Two of the four rotors of a 69 g toy quadcopter turn anticlockwise seen from above, and each needs a propeller that lifts 17 g in hover at about 20,700 rpm and stands 26,700 rpm at full throttle. From the motor's top face, its 1.0 mm shaft rises 6 mm, two motor clips reach 1.4 mm up and 5.3 mm out from the axis, and the surrounding duct, 49 mm across, ends 9 mm up; the motor's arm can sway by 1.5 mm. Children pull broken ones off and press new ones on by hand, and must be able to tell them from the clockwise kind; 400,000 a year.

At 45 mm the blades keep 2 mm from the duct, more than the arm's sway. The disc must push air at √(0.167 N / (2 x 1.2 x 0.00159 m²)) = 6.6 m/s. A 34 mm pitch advances 11.7 m/s at 345 turns a second, so the blades still meet the air at a useful angle. Three wide paddles, up to 12.2 mm in chord, supply the area; near the hub their angle is capped at 40°.

I mould it in polypropylene, which bends in a strike. At 26,700 rpm each blade, about 0.14 g, pulls some 14 N on a root of 3.2 x 0.7 mm: 6 MPa, which is low.

The bore is 1.06 mm with three crush ribs that leave 0.9, so it grips the shaft without glue. It is 4.5 mm deep, and the shaft's end stops the hub 1.5 mm above the motor. The blades then pass clear over the clips. One pip under each blade marks this hand.

The model, in CadQuery:

```python
"""Propeller CCW."""

import math
import cadquery as cq

PIP_D, PIP_H = 1.2, 0.4  # one pip under an anticlockwise propeller and its arm, two under a clockwise one
LEAD_IN = 0.3
MOTOR_L = 20
MOTOR_Z = 12
SHAFT_OUT = 6
PROP_D, PROP_PITCH, BLADES, PROP_Z = 45, 34, 3, 33.5
HUB_D, HUB_H, CAP_D, CAP_H = 4.8, 5.2, 3.8, 1.5
BORE_D, BORE_GRIP = 1.06, 0.9  # three crush ribs grip the 1 mm shaft
BORE_DEPTH = MOTOR_Z + MOTOR_L + SHAFT_OUT - PROP_Z  # the hub is pressed on until the shaft bottoms
BLADE_Z, BLADE_EDGE, BLADE_T, CAMBER, ROOT_ANGLE = 3.2, 0.7, 1, 0.03, 40
BLADE_CHORDS = [(1.5, 2.6), (3.5, 4), (6, 7.2), (9, 10.1), (12, 11.9), (15, 12.2), (18, 10.9), (20.2, 8.6), (21.7, 5.7), (PROP_D / 2 - 0.05, 2.4)]  # radius, chord


def lean(height, draft):
    return abs(height) * math.tan(math.radians(draft))


def peg(d, z0, z1, draft):
    """A boss, pin or hole of diameter d at z0, drawn up or down to z1. It narrows by the draft."""
    return (
        cq.Workplane("XZ")
        .polyline([(0, z0), (d / 2, z0), (d / 2 - lean(z1 - z0, draft), z1), (0, z1)])
        .close()
        .revolve(360, (0, 0, 0), (0, 1, 0))
    )


def ribbed_bore(d, across, ribs, depth):
    """A bore of diameter d, with round crush ribs that leave a circle of diameter across."""
    rib_tools = cq.Workplane("XY").polarArray(across, 90, 360, ribs).circle(across / 2).extrude(depth)
    return cq.Workplane("XY").circle(d / 2).extrude(depth).cut(rib_tools)


def polar(radius, angle):
    return radius * math.cos(math.radians(angle)), radius * math.sin(math.radians(angle))


def blade_line(radius, chord):
    """Trailing edge, middle and leading edge of a blade's underside, as (y, z). The pitch is the same at every radius, except near the hub, where the angle is capped."""
    angle = min(math.degrees(math.atan(PROP_PITCH / (2 * math.pi * radius))), ROOT_ANGLE)
    y, z = polar(chord / 2, angle)
    low = BLADE_Z - BLADE_EDGE / 2
    return [(-y, low - z), (0, low + CAMBER * chord), (y, low + z)]


def blade_section(radius, chord):
    under = blade_line(radius, chord)
    over = [(y, z + rise) for (y, z), rise in zip(under, (BLADE_EDGE, BLADE_T, BLADE_EDGE))]
    return (
        cq.Workplane("YZ", origin=(radius, 0, 0))
        .moveTo(*under[0])
        .threePointArc(under[1], under[2])
        .lineTo(*over[2])
        .threePointArc(over[1], over[0])
        .close()
        .val()
    )


def plain_propeller():
    """Three cambered paddle blades on a domed hub; its origin is the hub's lower face."""
    blade = cq.Workplane(obj=cq.Solid.makeLoft([blade_section(radius, chord) for radius, chord in BLADE_CHORDS]))
    start = (BORE_D / 2 + LEAD_IN, 0)
    profile = (
        cq.Sketch()
        .polygon([start, (HUB_D / 2, 0), (HUB_D / 2, HUB_H - 0.5), (CAP_D / 2, HUB_H), (CAP_D / 2 - 0.1, HUB_H + CAP_H),
                  (0, HUB_H + CAP_H), (0, BORE_D / 2 + LEAD_IN), start])
        .vertices(cq.selectors.NearestToPointSelector((CAP_D / 2, HUB_H + CAP_H, 0)))
        .fillet(1.3)
        .reset()
    )
    propeller = (
        cq.Workplane("XZ")
        .placeSketch(profile)
        .revolve(360, (0, 0, 0), (0, 1, 0))
        .cut(ribbed_bore(BORE_D, BORE_GRIP, 3, BORE_DEPTH))
    )
    for k in range(BLADES):
        propeller = propeller.union(blade.rotate((0, 0, 0), (0, 0, 1), k * 360 / BLADES))
    return propeller


def make_propeller_ccw():
    propeller = plain_propeller()
    # They stand under each blade and tell its hand
    radius, chord = BLADE_CHORDS[4]
    under = BLADE_Z - BLADE_EDGE / 2 + CAMBER * chord
    pip = peg(PIP_D + 0.3, under + BLADE_T / 2, under - PIP_H, 15).translate((radius, 0, 0))
    for k in range(BLADES):
        propeller = propeller.union(pip.rotate((0, 0, 0), (0, 0, 1), k * 360 / BLADES))
    return propeller


result = make_propeller_ccw()
```
